Between the front boss of a bath mixer and its diverter lever stands a plain brass gland, which has to be covered. All heights start at the boss's face.

1. The gland has a flange 26 mm across up to 1.5 mm, an M24x1 male thread from 3 to 6.5 mm, a hexagon 17 mm across flats up to 11.5 mm, and a 16 mm nose up to 18.2 mm.
2. The boss is 30 mm in diameter.
3. The lever's round hub swings in front, 22.4 mm across at its back, which lies at 18.5 mm. It must not rub.
4. The cover comes off by hand, so that the gland's hexagon can be reached.
5. It carries no load and gets wet every day.
6. 20,000 a year, in polished chrome.

The cover has to lead the eye from a 30 mm boss to a 22.4 mm hub, so the outside is a plain cone, 29.6 mm at the foot and 22.6 mm at the top. At 18 mm long it leaves 0.5 mm under the lever.

It is turned from CW617N brass bar and chromed. The bore follows the gland in steps. A 26.4 mm mouth, 2 mm deep, swallows the flange, so the foot can come down to the boss. Then come 4.5 mm of M24x1 and a 2 mm relief for the tool. A 20.4 mm room clears the hexagon's corners, and a 16.6 mm hole passes the nose with 0.3 mm all round.

The cone is thinnest over the thread relief, about 1.2 mm. Nothing pulls on the piece, so hand-tight on the thread is enough.

The part in OpenSCAD (millimetres):

```openscad
// Diverter shroud.

$fn = 96;

FINE_RELIEF_L = 2;
COLLAR_D = 24;
COLLAR_L = 4.5;
HEX_AF = 17;
HEX_L = 5;
CONE_L = 18;
CONE = [[14.8, 0], [14.8, 2, 3], [11.3, CONE_L]];
GLAND_NOSE = 16;
FLANGE_D = 26;
GLAND_RISE = 2;

// The side of a female thread from its mouth at z = 0 to the relief at its floor.
function socket(d, depth, relief) = [
    [d / 2, 0],
    [d / 2, depth - relief],
    [d / 2 + 0.15, depth - relief],
    [d / 2 + 0.15, depth]
];

// Inside a shroud, from rise on: M24x1 for the collar, room for the hexagon, and the hole for the nose.
function shroud_bore(nose, length, rise = 0) =
    let (
        room = HEX_AF / sqrt(3) + 0.4,
        step = rise + COLLAR_L + HEX_L + 0.7,
        thread = [for (p = socket(COLLAR_D, COLLAR_L + FINE_RELIEF_L, FINE_RELIEF_L)) p + [0, rise]]
    )
    concat(thread, [
        [room, thread[len(thread) - 1][1]],
        [room, step],
        [nose / 2 + 0.3, step],
        [nose / 2 + 0.3, length]
    ]);

CONE_MOUTH = [[FLANGE_D / 2 + 0.2, 0], [FLANGE_D / 2 + 0.2, GLAND_RISE]];  // room for the gland's flange
bore = concat(CONE_MOUTH, shroud_bore(GLAND_NOSE, CONE_L, GLAND_RISE));

// the rounded corner between the rim and the cone
foot = CONE[0];
corner_r = CONE[1][0];
corner_z = CONE[1][1];
radius = CONE[1][2];
top = CONE[2];
slope = atan2(corner_r - top[0], top[1] - corner_z);
setback = radius * tan(slope / 2);
arc_steps = 8;
corner = [
    for (i = [0 : arc_steps])
        let (a = slope * i / arc_steps)
        [corner_r - radius + radius * cos(a), corner_z - setback + radius * sin(a)]
];

rotate_extrude()
    polygon(concat(
        [foot],
        corner,
        [top],
        [for (i = [len(bore) - 1 : -1 : 0]) bore[i]]
    ));
```
